Job: carry the ankle servo in the front of a small robot's leg. Quantity: 10,000 a year.

Datum is the ankle axis, which runs fore and aft.
- Servo: case 22.8 × 12.2 mm, upright, from 6.1 below the axis to 16.7 above. Lugs 12.2 wide lie behind this part, with M2 screws 8.6 below and 19.2 above. The case stands 4.3 mm ahead of the lugs and should end flush.
- Hip plate: underside 43 mm above the axis. It has two pockets, 3.3 mm square and 1.8 deep, 5.3 mm either side of centre. Midway between them an M3 screw reaches 7 mm down.
- Foot: its upper face is 17.5 mm below the axis and rolls 60° each way.

The leg is 17 mm wide. Loads: 15 N down from the hip plate and 0.18 N·m from the servo. Classroom handling adds knocks from front and rear.

The servo takes most of the width. A 12.7 mm window in a 17 mm leg leaves two strips only 2.15 mm wide, and a knock from front or rear would bend the leg there first. Behind each strip runs a rib 3 mm high, which doubles the depth there. The ribs start just outside the lugs.

Moulded ABS gives ribs and pads in one piece. The plate is 3 mm thick, and 1.3 mm pads under the lugs bring the case flush at 4.3 mm. At stall each lug screw takes 180 / 27.8 = 6.5 N.

At the top, two tabs enter the hip plate's pockets. Between them a T-slot holds an M3 nut, and two small ribs grip its flats so that it stays put during assembly. An ISO 4032 nut measures 5.32 to 5.5 mm across flats. Ribs 5.4 mm apart would leave the smallest 0.08 mm loose, and it could drop out, so they stand 5.2 mm apart, which grips every nut by 0.12 to 0.3 mm. The slot is 7.5 mm deep, which clears the screw's tip by 0.5 mm. The lower end stops 12 mm below the axis; its corners swing at 13.6 mm and miss the foot by about 4 mm.

CAD program (CadQuery, mm):

```python
"""Leg front, drawn lying flat: the ankle axis is the z axis, +y is up the leg and +z is forward."""

import math
import cadquery as cq

PLATE_T = 2.5  # the torso's plates
LEG_T = 3  # the leg's plates
EDGE_R = 0.6  # round on the rim of every plate
M2_HOLE = 2.2
M3_NUT_AF, M3_NUT_H = 5.5, 2.4
DRAFT = 1
SIDES = (1, -1)  # left, right
SERVO_L, SERVO_W = 22.8, 12.2
SERVO_NEAR = 6.1  # output's axis to the end where the lead leaves
SERVO_MID = SERVO_NEAR - SERVO_L / 2
SERVO_UP = 4.3
LUG_PITCH = 27.8
LUG_HOLES = (SERVO_MID - LUG_PITCH / 2, SERVO_MID + LUG_PITCH / 2)
CAP_H = 4
CAP_TOP = SERVO_UP + CAP_H
SPLINE_H = 3
WINDOW_L, WINDOW_W = SERVO_L + 0.5, SERVO_W + 0.5
PAD_D = 4.8
PAD_RIB = 1.2
PAD_W = 10
ANKLE_PAD_H = 1.3
HORN_FLOOR = 1.2
HORN_TOP = CAP_TOP + SPLINE_H + HORN_FLOOR
TORSO_H = 105
TORSO_Z = 130  # middle, above the floor
ROOM_Z = TORSO_H / 2 - PLATE_T
RIB_ROOT = 1.5  # of the stiffening ribs, whose ends slope at 45 degrees
ANKLE_Z = 21.5
LEG_TOP_Z = TORSO_Z - ROOM_Z - HORN_TOP
LEG_W, LEG_BELOW = 17, 12  # below the ankle axis
LEG_RIB_SPAN, LEG_RIB_H = (-9, 30), 3  # ribs behind the strips beside the ankle servo's window
TAB_W = 3
TAB_H = 1.5
TAB_PITCH = 10.6
SLOT_W, NUT_POCKET = 3.2, (M3_NUT_AF + 0.2, M3_NUT_H + 0.2)  # T-slot for an ISO 4032 M3 nut
CRUSH_GAP, CRUSH_R = M3_NUT_AF - 0.3, 0.6  # two ribs in the pocket grip the nut's flats, which may be only 5.32 apart
LEG_NUT_DEPTH, LEG_SLOT_DEPTH = 1.6, 7.5


def rib(length, height):
    """A stiffening rib along y that stands on z = 0."""
    return (
        cq.Workplane("XY")
        .rect(RIB_ROOT, length)
        .workplane(offset=height)
        .rect(RIB_ROOT - 2 * height * math.tan(math.radians(DRAFT)), length - 2 * height)
        .loft(ruled=True)
    )


def servo_window(plate, at, lead_angle, pad_h=0.0):
    """Window and lug holes for a micro servo whose output stands at `at`; each pad is a boss with a rib across it."""
    frame = cq.Workplane("XY", origin=(*at, 0)).transformed(rotate=(0, 0, lead_angle))
    lugs = [(x, 0) for x in LUG_HOLES]
    if pad_h:
        plate = plate.union(frame.pushPoints(lugs).circle(PAD_D / 2).extrude(-pad_h))
        plate = plate.union(frame.pushPoints(lugs).rect(PAD_RIB, PAD_W).extrude(-pad_h))
    window = frame.center(SERVO_MID, 0).rect(WINDOW_L, WINDOW_W).extrude(2 * LEG_T, both=True)
    lug_holes = frame.pushPoints(lugs).circle(M2_HOLE / 2).extrude(2 * LEG_T, both=True)
    return plate.cut(window).cut(lug_holes)


def tabbed_edge(plate, at, inward, nut_depth, slot_depth):
    """Two locating tabs on a plate's edge, and between them the T-slot that traps an M3 nut."""
    frame = cq.Workplane("XY", origin=(*at, 0)).transformed(rotate=(0, 0, inward - 90))
    tabs = (
        frame.pushPoints([(s * TAB_PITCH / 2, (1 - TAB_H) / 2) for s in SIDES])
        .rect(TAB_W, TAB_H + 1)
        .extrude(LEG_T)
    )
    slot = frame.rect(SLOT_W, 2 * slot_depth).extrude(2 * LEG_T, both=True)
    nut = frame.center(0, nut_depth + NUT_POCKET[1] / 2)
    pocket = nut.rect(*NUT_POCKET).extrude(2 * LEG_T, both=True)
    crush_ribs = nut.rarray(CRUSH_GAP + 2 * CRUSH_R, 1, 2, 1).circle(CRUSH_R).extrude(LEG_T)
    return plate.union(tabs).cut(slot).cut(pocket).union(crush_ribs)


LEG_H = LEG_TOP_Z - LEG_T - ANKLE_Z  # ankle axis to the underside of the leg's top plate

plate = (
    cq.Workplane("XY")
    .center(0, (LEG_H - LEG_BELOW) / 2)
    .rect(LEG_W, LEG_H + LEG_BELOW)
    .extrude(LEG_T)
    .edges("|Z and <Y")
    .fillet(3)
    .edges("|Z and >Y")
    .fillet(1)
    .faces("<Z or >Z")
    .edges()
    .fillet(EDGE_R)
)
plate = tabbed_edge(plate, (0, LEG_H), -90, LEG_NUT_DEPTH, LEG_SLOT_DEPTH)
plate = servo_window(plate, (0, 0), -90, ANKLE_PAD_H)

low, high = LEG_RIB_SPAN
rear_rib = rib(high - low, LEG_RIB_H).rotate((0, 0, 0), (1, 0, 0), 180)
for s in SIDES:
    plate = plate.union(rear_rib.translate((s * (WINDOW_W + RIB_ROOT) / 2, (low + high) / 2, 0)))

result = plate
```
